The middle legs carry a solar toy beetle and set its pace. This is the one on the right. Distances are outward from the floor of a recess in the output gear, on the same axle.

- The recess is 8.2 mm across and 0.4 deep. An inward push on the leg must go into the gear there.
- The knurled 2.0 mm axle ends at 8.6 mm. It drives the leg, and its end must not stay bare.
- The gear's guard reaches 8.9 mm below the axle, and needs 3 mm or more above the floor when the leg stands at its full radius.
- Legs of 11.2 mm radius turn on axles 20 mm to the front and rear. Their rims reach out to 8.0 mm.
- Nothing may stand out past 18 mm.
- Seen from outside it turns clockwise, at 44 rpm. It should grip edges and make the toy bob.
- Loads: half of a 10 N press on the back; 5 N at the tip, round or inward.
- 200,000 a year, sunlit.

The guard needs at least 11.9 mm of radius, and I take 12.5. That circle overlaps the neighbours' by 12.5 + 11.2 - 20 = 3.7 mm, so the leg has to pass outside them. A long hub sets the dish's back at 7.1 mm, and the dish curves outward from there, clearing their rims by about 1.9 mm.

It is cut into three claws with leading tips, which catch on edges, and the gaps between them make the toy bob. The dish is 1.5 mm thick for the 5 N at a tip.

The bore is 8.6 mm deep, but gripping all of that would need a needlessly hard press. Only the inner 6 mm grips fully, at 1.98 mm, and the rest opens slightly toward the mouth. A rounded cap closes the end. Pockets 7.6 mm deep keep the hub's walls thin. The leg is ABS, moulded along the hub without slides. It must be a light-stabilised grade, because plain ABS turns brittle in the sun.

The part in CadQuery (millimetres):

```python
"""Right middle leg."""

from math import asin, cos, degrees, radians, sin, tan
import cadquery as cq

WALL = 0.9
CORE_DRAFT = 0.6
LEAD_IN = 0.3
KNURL_TIGHT = 0.02
AXLE_D = 2.0
MIDDLE_AXLE_L = 50.0
MIDDLE_SHIFT = -0.6  # the middle axle stands out farther on the side of the output gear
CLAWS = 3
HUB_D, HUB_BOSS_D, HUB_RIB, HUB_CHAMFER, ROOT_R = 8.0, 3.9, 0.9, 0.15, 0.25
HUB_CORE_L = 8.0  # the deepest that a pocket in a hub goes
HUB_GRIP_L, HUB_RELIEF = 6.0, 0.1  # the longest that a hub's bore grips; the rest of it opens toward the mouth
CAP_D, CAP_T, CAP_R = 3.7, 1.0, 0.7
OUTPUT_LEG_X = 17.0
DISH_R = 13.4
CLAW_R = 11.2
MIDDLE_CLAW_R, MIDDLE_DISH_X = 12.5, 23.5
DISH_T = 1.5  # even out to the rim, so that the hook bears a finger on the claw's tip
NOTCH_AT, NOTCH_R, NOTCH_ARC = (6.0, -2.7), 2.2, (-23, 195)
CLAW_TIP, CLAW_TIP_R = ((8.1, -9.1), (6.0, -8.2)), 0.5
SLOT_END_R, KNEE_R, KNEE_OUT = 12.2, 1.2, 0.1  # the slot runs out beyond the rim, and leaves a rounded knee
SLOT_TURN = 15  # puts a claw's rim on +X, where the gate is
FAST_BORE = AXLE_D - KNURL_TIGHT
BORE_MOUTH = 0.2


def polar(r, angle, about=(0, 0)):
    return about[0] + r * cos(radians(angle)), about[1] + r * sin(radians(angle))


FAR = 60  # reach of a cut that goes right through


def claw_plan(size):
    """A disc less three hooked slots; size is the claw circle against that of the small legs."""
    slot_end, rim = polar(SLOT_END_R, -360 / CLAWS), CLAW_R + KNEE_OUT
    start, arc = NOTCH_ARC
    outline = (
        cq.Workplane("XY")
        .moveTo(*polar(NOTCH_R, start, NOTCH_AT))
        .threePointArc(polar(NOTCH_R, start + arc / 2, NOTCH_AT), polar(NOTCH_R, start + arc, NOTCH_AT))
        .tangentArcPoint(slot_end, relative=False)
        .lineTo(*polar(1.3 * SLOT_END_R, -85))
        .lineTo(*CLAW_TIP[0])
        .lineTo(*CLAW_TIP[1])
        .close()
    )
    tip = outline.vertices(cq.NearestToPointSelector((*CLAW_TIP[1], 0))).vals()
    slot = outline.val().fillet2D(CLAW_TIP_R, tip)

    plan = cq.Sketch().circle(rim)
    for k in range(CLAWS):
        plan = plan.face(slot, angle=SLOT_TURN + k * 360 / CLAWS, mode="s")
    for k in range(CLAWS):
        knee = (*polar(rim, 2 * SLOT_TURN + k * 360 / CLAWS), 0)
        plan = plan.reset().vertices(cq.NearestToPointSelector(knee)).fillet(KNEE_R)
    prism = cq.Workplane("XY").placeSketch(plan.reset()).extrude(FAR, both=True)
    return cq.Workplane(obj=prism.val().scale(size))


def dish_shape(claw_r, dish_at):
    """Outer radius, centre and the rim's angle from the axis."""
    outer = DISH_R * claw_r / CLAW_R
    return outer, (0, dish_at + outer), degrees(asin((claw_r - DISH_T / 2) / (outer - DISH_T / 2)))


def leg_blank(claw_r, dish_at, bore_l):
    """The whole dish with its hub, before the slots. Z = 0 is the hub's end, and Z points outward."""
    outer, centre, rim = dish_shape(claw_r, dish_at)
    inner = outer - DISH_T
    dish = (
        cq.Workplane("XZ")
        .moveTo(0, dish_at)
        .threePointArc(polar(outer, -90 + rim / 2, centre), polar(outer, -90 + rim, centre))
        .tangentArcPoint(polar(inner, -90 + rim, centre), relative=False)
        .threePointArc(polar(inner, -90 + rim / 2, centre), (0, dish_at + DISH_T))
        .close()
        .revolve(360, (0, 0, 0), (0, 1, 0))
    )
    hub = (
        cq.Workplane("XZ")
        .polyline([
            (0, 0),
            (HUB_D / 2 - HUB_CHAMFER, 0),
            (HUB_D / 2, HUB_CHAMFER),
            (HUB_D / 2 + dish_at * tan(radians(CORE_DRAFT)), dish_at + DISH_T),
            (0, dish_at + DISH_T / 2),
        ])
        .close()
        .revolve(360, (0, 0, 0), (0, 1, 0))
    )
    # closes the bore: the axle stops on its floor, and no axle end is bare
    cap_profile = (
        cq.Sketch()
        .polygon([
            (0, dish_at + DISH_T / 2),
            (HUB_BOSS_D / 2, dish_at + DISH_T / 2),
            (CAP_D / 2, bore_l + CAP_T),
            (0, bore_l + CAP_T),
            (0, dish_at + DISH_T / 2),
        ])
        .vertices(cq.NearestToPointSelector((CAP_D / 2, bore_l + CAP_T, 0)))
        .fillet(CAP_R)
        .reset()
    )
    cap = cq.Workplane("XZ").placeSketch(cap_profile).revolve(360, (0, 0, 0), (0, 1, 0))
    return (
        dish.union(hub)
        .union(cap)
        .edges()
        .filter(lambda edge: edge.IsClosed() and 0 < edge.Center().z - dish_at < DISH_T + 2 * ROOT_R)
        .fillet(ROOT_R)  # where hub and cap meet the dish
    )


def hub_cores(dish_at, bore_l):
    """The bore, and three pockets that keep the hub's walls even"""
    pockets = (
        cq.Sketch()
        .circle(HUB_D / 2 - WALL)
        .circle(HUB_BOSS_D / 2, mode="s")
        .parray(HUB_D / 4, 0, 360, CLAWS)
        .rect(HUB_D / 2, HUB_RIB, mode="s")
        .reset()
        .vertices()
        .fillet(ROOT_R)
        .reset()
    )
    cores = (
        cq.Workplane("XY")
        .placeSketch(pockets)
        .extrude(min(dish_at + DISH_T - CAP_T, HUB_CORE_L), taper=CORE_DRAFT)
        .rotate((0, 0, 0), (0, 0, 1), SLOT_TURN)
    )
    bore = (
        cq.Workplane("XY")
        .circle(FAST_BORE / 2)
        .extrude(bore_l)
        .union(cq.Workplane(obj=cq.Solid.makeCone(FAST_BORE / 2 + BORE_MOUTH, FAST_BORE / 2, LEAD_IN)))
    )
    if bore_l > HUB_GRIP_L:
        relief = cq.Solid.makeCone((FAST_BORE + HUB_RELIEF) / 2, FAST_BORE / 2, bore_l - HUB_GRIP_L)
        bore = bore.union(cq.Workplane(obj=relief))
    return cores, bore


RIGHT_MIDDLE_LEG = (MIDDLE_CLAW_R, MIDDLE_DISH_X - MIDDLE_SHIFT - OUTPUT_LEG_X, MIDDLE_AXLE_L / 2 - MIDDLE_SHIFT - OUTPUT_LEG_X)


def wheel_leg(claw_r, dish_at, bore_l):
    pockets, bore = hub_cores(dish_at, bore_l)
    return (
        leg_blank(claw_r, dish_at, bore_l)
        .intersect(claw_plan(claw_r / CLAW_R), clean=True)
        .cut(pockets)
        .cut(bore)
    )


result = wheel_leg(*RIGHT_MIDDLE_LEG)
```
